When a screed machine drives up to collect its head, it may stand up to 15 mm to one side. Something on each side of its carrier must push the head to the middle before the locking pin goes in, leaving about 1 mm of play a side.

The carrier's cheeks have their outer faces 155 mm from the middle. The head's two hooks pass outside them, with inner faces at 175 mm. Once coupled, the hooks reach from the head's stop face to 56 mm behind it, and nothing on the carrier may touch that face here. The head stands on timbers and takes about 550 N to slide. Dried grout and knocks are normal. Yearly need: 80.

Driving forward already supplies the force, so a fixed wedge on each cheek is enough. Only the one on the near side works at a time.

The wedge is 1 mm wide at its tip and 19 mm at its root, so it catches a head 18 mm aside. It widens over 38 mm, an angle of 25 degrees. At a friction of 0.2 the machine pushes with about 550 × 0.74 = 410 N. Behind the slope, a straight flank 20 mm long runs 1 mm inside the hook and holds the head central. The tip ends 2 mm short of the stop face.

I cut it from 10 mm S355 plate, lay it level and weld its straight edge to the cheek. That thickness gives the hook's edge a broad track, and the 58 mm root leaves plenty of weld for knocks. It is powder-coated.

The model, in build123d:

```python
"""Hook guide, as it lies on the right cheek.

x counts from the carrier's middle; y points to the head, whose stop face is at y = 1145 once coupled.
"""

from build123d import *

PLATE = 10
FRAME_X = 145
HOOK_X = 175
HOOK_GUIDE_Y = (1085, 1105, 1143)


def outline(points, r=0, mode=Mode.ADD):
    """A polygon with rounded corners, in the open sketch."""
    with BuildSketch() as shape:
        Polygon(*points, align=None)
        if r:
            fillet(shape.vertices(), r)
    add(shape.sketch, mode=mode)


(back, knee, tip), root = HOOK_GUIDE_Y, FRAME_X + PLATE
with BuildPart() as wedge:
    with BuildSketch():
        outline([(root, back), (HOOK_X - 1, back), (HOOK_X - 1, knee), (root + 1, tip), (root, tip)])
    extrude(amount=PLATE / 2, both=True)

result = wedge.part
```
